The robot's goods stand on this shelf: four cartons of 250 x 200 mm, up to 60 kg in all. People load it from both long sides, and cartons must not creep off those sides when the robot turns.

It lies between two uprights 580 mm apart. At each end a ledge 160 mm wide reaches 36 mm in from the upright, with M5 threads at ±60 mm from the middle, 18 mm from the upright. Above the ledge a plate of the same width, with its screw heads, stands 6.75 mm off the upright; use it to locate the shelf. The uprights' distance may vary by about a millimetre.

The robot works in narrow aisles, so the shelf may be at most 550 mm wide, and people brush past its corners. Sag under full load should stay under 3 mm. Indoors. 2000 a year.

Sag decides the shape. A flat 4 mm aluminium sheet, 424 mm wide over the 508 mm between ledges, would sag about 6 mm under 60 kg. Both long edges are therefore bent up by 20 degrees. That raises the second moment of area at mid-span from about 2,300 to 18,000 mm⁴ and brings the sag to roughly 1 mm. The same edges stand 13 mm above the floor of the tray and stop cartons from creeping off.

It is laser-cut from 5052-H32, which bends well, and powder-coated. The overall size is 578 x 500 mm, with 1 mm to each upright. The flat middle takes two cartons across, 400 mm, and two along, 500 mm.

Notches 161 x 6.5 mm fit over the bracket plates and clear their screw heads. The four screw holes are slots, 2 mm longer than wide, to take up the uprights' distance. The corners are well rounded and the raised edges taper toward the ends, for people who pass. Straight off the laser, the cut edges are square and can scratch hands and arms. They are therefore broken by 0.3 mm all round, on both faces, while the blank is still flat; bending and coating follow. The break is given as a note and not modelled.

The part in OpenSCAD (millimetres):

```openscad
// Shelf. A tray with both long edges raised; the top of its floor lies on z = 0,
// with the origin midway between the uprights.

$fn = 96;
eps = 0.01;

CLEAR = 5.5;  // clearance hole for M5
UPRIGHT_Y = 290;
SHELF_PLAY = 1;  // to each upright
SHELF_W = 500;
SHELF_L = 2 * (UPRIGHT_Y - SHELF_PLAY);
SHELF_T = 4;
SHELF_R = 5;
SHELF_CORNER = [440, 95];  // width, radius
WING_X = 212;
WING_ANGLE = 20;
WING_TIP = 380;
WING_TIP_R = 20;
TAB_W = 160;
LEDGE_SCREW = [60, 272];
SHELF_NOTCH = [TAB_W + 1, 6.5, 3];  // locates the shelf on its bracket and clears the screws' heads

width = SHELF_CORNER[0];
corner = SHELF_CORNER[1];
root = SHELF_L / 2 - corner + sqrt(pow(corner, 2) - pow(WING_X - width / 2 + corner, 2));
outer = SHELF_R + SHELF_T;
edge = [WING_X + outer * sin(WING_ANGLE), 0, SHELF_R - outer * cos(WING_ANGLE)];
reach = (SHELF_W / 2 - edge[0]) / cos(WING_ANGLE);

function arc(centre, r, from, to, steps) =
    [for (i = [0:steps]) let (a = from + (to - from) * i / steps)
        centre + r * [cos(a), sin(a)]];

module rounded_rectangle(x, y, r) {
    offset(r = r) square([x - 2 * r, y - 2 * r], center = true);
}

module slot(length, d) {
    hull()
        for (s = [-1, 1])
            translate([0, s * (length - d) / 2]) circle(d = d);
}

module bend() {
    centre = [WING_X, SHELF_R];
    rotate([90, 0, 0])
        linear_extrude(2 * root, center = true)
            polygon(concat(
                arc(centre, outer, -90, WING_ANGLE - 90, 12),
                arc(centre, SHELF_R, WING_ANGLE - 90, -90, 12)
            ));
}

module blade() {
    turn = atan2(reach, root - WING_TIP / 2);  // between the tip and the sloping sides
    x = reach - WING_TIP_R;
    y = WING_TIP / 2 - WING_TIP_R * tan(turn / 2);
    translate(edge)
        rotate([0, -WING_ANGLE, 0])
            linear_extrude(SHELF_T)
                polygon(concat(
                    [[-eps, -root], [0, -root]],
                    arc([x, -y], WING_TIP_R, -turn, 0, 24),
                    arc([x, y], WING_TIP_R, 0, turn, 24),
                    [[0, root], [-eps, root]]
                ));
}

module wing() {
    bend();
    blade();
}

module floor_plate() {
    translate([0, 0, -SHELF_T])
        linear_extrude(SHELF_T)
            difference() {
                intersection() {
                    rounded_rectangle(width, SHELF_L, corner, $fn = 360);
                    square([2 * (WING_X + eps), SHELF_L + 2], center = true);
                }
                for (s = [-1, 1])
                    translate([0, s * SHELF_L / 2])
                        rounded_rectangle(SHELF_NOTCH[0], 2 * SHELF_NOTCH[1], SHELF_NOTCH[2]);
                // take up the distance between the uprights
                for (sx = [-1, 1], sy = [-1, 1])
                    translate([sx * LEDGE_SCREW[0], sy * LEDGE_SCREW[1]])
                        slot(CLEAR + 2, CLEAR);
            }
}

union() {
    floor_plate();
    for (a = [180, 0])
        rotate([0, 0, a]) wing();
}
```
